A welding robot's wrist swings 130° each way between the arms of a fork; a reducer holds it on the right and locates it sideways, and this piece supports it on the left with up to 1.8 kN. From the fork arm's outer seat, which has a 94 mm recess and four M4 threads on an 82 mm circle, a 69 mm hole runs 12 mm through to the inside; in the wrist, a seal for a 50 mm shaft then lies 14 to 22 mm in, a thin ball bearing of 50 mm bore, fixed in the wrist, 22 to 29 mm in, and a motor 32 mm in. Two 4.5 mm leads and their plug, 20 × 16 mm, pass along the axis; 300 a year.

It has to be a hollow pin that goes in from outside once bearing and seal are in the wrist. A flange of 92 × 6 mm screws to the seat, a 69 mm pilot fills the fork's hole, and a 50 mm journal, 18 mm long, reaches 30 mm in: 1 mm past the bearing and 2 mm short of the motor.

The reducer already fixes the wrist sideways, so the journal is 0.02 mm under 50 mm and the bearing's inner ring can slide. A tight fit would set the two sides against each other.

The bore is 38 mm. The plug measures about 26 mm across its corners, and the leads get room to bend. The 6 mm wall left is ample: 1.8 kN acting 13.5 mm from the pilot gives 3 MPa.

It is turned from C45 in two chuckings. The journal is ground, because the seal's lip runs on it.

CAD program (build123d, mm):

```python
"""J5 trunnion."""

import math
from typing import NamedTuple
from build123d import *

Z = Vector(0, 0, 1)
PITCH = {3: 0.5, 4: 0.7, 5: 0.8, 6: 1, 8: 1.25, 10: 1.5, 12: 1.75}
TAP_DRILL = {3: 2.5, 4: 3.3, 5: 4.2, 6: 5, 8: 6.8, 10: 8.5, 12: 10.2}
CLEARANCE = {3: 3.4, 4: 4.5, 5: 5.5, 6: 6.6, 8: 9, 10: 11, 12: 13.5}
HEAD_ROOM = {3: 6.5, 4: 7.6, 5: 10, 6: 11, 8: 15, 10: 18, 12: 20}
POINT = 0.5 / math.tan(math.radians(70))  # length of a 140 degree drill point, in diameters
SLIP = 0.04
LEAD_IN = 0.8


def polar(r, angle, centre=(0, 0)):
    return centre[0] + r * math.cos(math.radians(angle)), centre[1] + r * math.sin(math.radians(angle))


def bolt_circle(d, count, start=0, centre=(0, 0)):
    return [polar(d / 2, start + 360 * k / count, centre) for k in range(count)]


def across(way, level):
    """The plane square to an axis; its sketch coordinates are the other two axes in their order."""
    return Plane.YZ.offset(level) if way.X else Plane.XZ.offset(-level) if way.Y else Plane.XY.offset(level)


def spots(way, level, points):
    return [across(way, level).from_local_coords(p) for p in points]


def outline(points, r=0):
    """A polygon with round corners; a third number gives a corner its own radius."""
    flat = [Vector(p[:2]) for p in points]
    turns = []
    for a, b, c, p in zip(flat[-1:] + flat, flat, flat[1:] + flat[:1], points):
        back, on, radius = (a - b).normalized(), (c - b).normalized(), p[2] if len(p) > 2 else r
        half = math.radians(back.get_angle(on)) / 2
        run = radius / math.tan(half)
        turns.append((b + back * run, b + (back + on).normalized() * radius * (1 / math.sin(half) - 1), b + on * run) if run > 1e-3 else (b,))
    edges = [Edge.make_three_point_arc(*turn) for turn in turns if len(turn) > 1]
    edges += [Edge.make_line(a[-1], b[0]) for a, b in zip(turns, turns[1:] + turns[:1]) if (a[-1] - b[0]).length > 1e-4]
    with BuildSketch() as sketch:
        add(Face(Wire(edges)))
    return sketch.face()


def spin(profile, mode=Mode.ADD):
    """Revolves a profile of (radius, z) about z."""
    revolve(Plane.XZ * outline(profile), Axis.Z, mode=mode)


def broken(profile, by=0.5):
    """A counter-clockwise turned profile with its outer corners chamfered."""
    points = []
    for a, b, c in zip(profile[-1:] + profile, profile, profile[1:] + profile[:1]):
        before, after = Vector(b) - Vector(a), Vector(c) - Vector(b)
        drilled = b[0] < 4 and min(before.Y, after.Y) < 0
        if b[0] and not drilled and before.normalized().cross(after.normalized()).Z > 0.99 and min(before.length, after.length) > 2.5 * by:
            points += [tuple(Vector(b) - before.normalized() * by)[:2], tuple(Vector(b) + after.normalized() * by)[:2]]
        else:
            points.append(b)
    return points


class Holes(NamedTuple):
    """Holes of one size. way points out of the face; above is how far over that face the tool still cuts."""

    kind: str  # drill, tap, ream, pin (reamed to its floor in a jig), sink (flat drill), bore (milled), seat (finish bored, with a lead-in)
    way: Vector
    at: list
    d: float
    depth: float
    above: float = 0

    @property
    def pilot(self):
        """Diameter and depth of the drill that goes ahead."""
        if self.kind == "tap":
            return TAP_DRILL[self.d], self.depth + 2 * PITCH[self.d]
        return (round(self.d - 0.2, 1), self.depth + (self.kind == "ream")) if self.kind in ("ream", "pin") else (self.d, self.depth)

    def profile(self):
        r, (d, deep) = self.d / 2, self.pilot
        mouth = [(r, self.above)]
        if self.kind == "seat":
            mouth = [(r, -LEAD_IN), (r + LEAD_IN, 0)]
        if self.kind in ("pin", "sink", "bore", "seat"):
            return [(0, -self.depth), (r, -self.depth), *mouth, (0, mouth[-1][1])]
        step = [(d / 2, -self.depth), (r, -self.depth)] if d < self.d else []
        return [(0, -deep - POINT * d), (d / 2, -deep), *step, *mouth, (0, self.above)]


def holes(kind, way, level, at, d, depth, above=0):
    return Holes(kind, way, spots(way, level, at), d, depth, above)


def passing(way, level, at, d, thick, sunk=0):
    """Clearance holes for screws of size d, counterbored by sunk."""
    return [*([holes("sink", way, level, at, HEAD_ROOM[d], sunk, 1)] if sunk else []), holes("drill", way, level, at, CLEARANCE[d], thick + 0.5, 0.5)]


def machine(features):
    """Cuts bores and holes from the part that is being built."""
    tools = [(h, revolve(Plane.XZ * outline(h.profile()), Axis.Z, mode=Mode.PRIVATE).solid()) for h in features]
    if tools:
        add([Location(Plane(p, z_dir=h.way)) * tool for h, tool in tools for p in h.at], mode=Mode.SUBTRACT)


TRUNNION_PILOT = 69
TRUNNION_SCREWS = bolt_circle(82, 4, 45)
WRIST_BEARING = (50, 65, 7)
TRUNNION_D = WRIST_BEARING[0] - SLIP / 2  # the bearing floats on it
TRUNNION = broken([(19, -30), (TRUNNION_D / 2, -30), (TRUNNION_D / 2, -12), ((TRUNNION_PILOT - SLIP) / 2, -12), ((TRUNNION_PILOT - SLIP) / 2, 0), (46, 0), (46, 6), (19, 6)], 0.8)
TRUNNION_CUTS = passing(Z, 6, TRUNNION_SCREWS, 4, 6)
profile = TRUNNION
features = TRUNNION_CUTS
grooves = ()

with BuildPart() as part:
    spin(profile)
    for cut in grooves:
        spin(cut, Mode.SUBTRACT)
    machine(features)

result = part.part
```
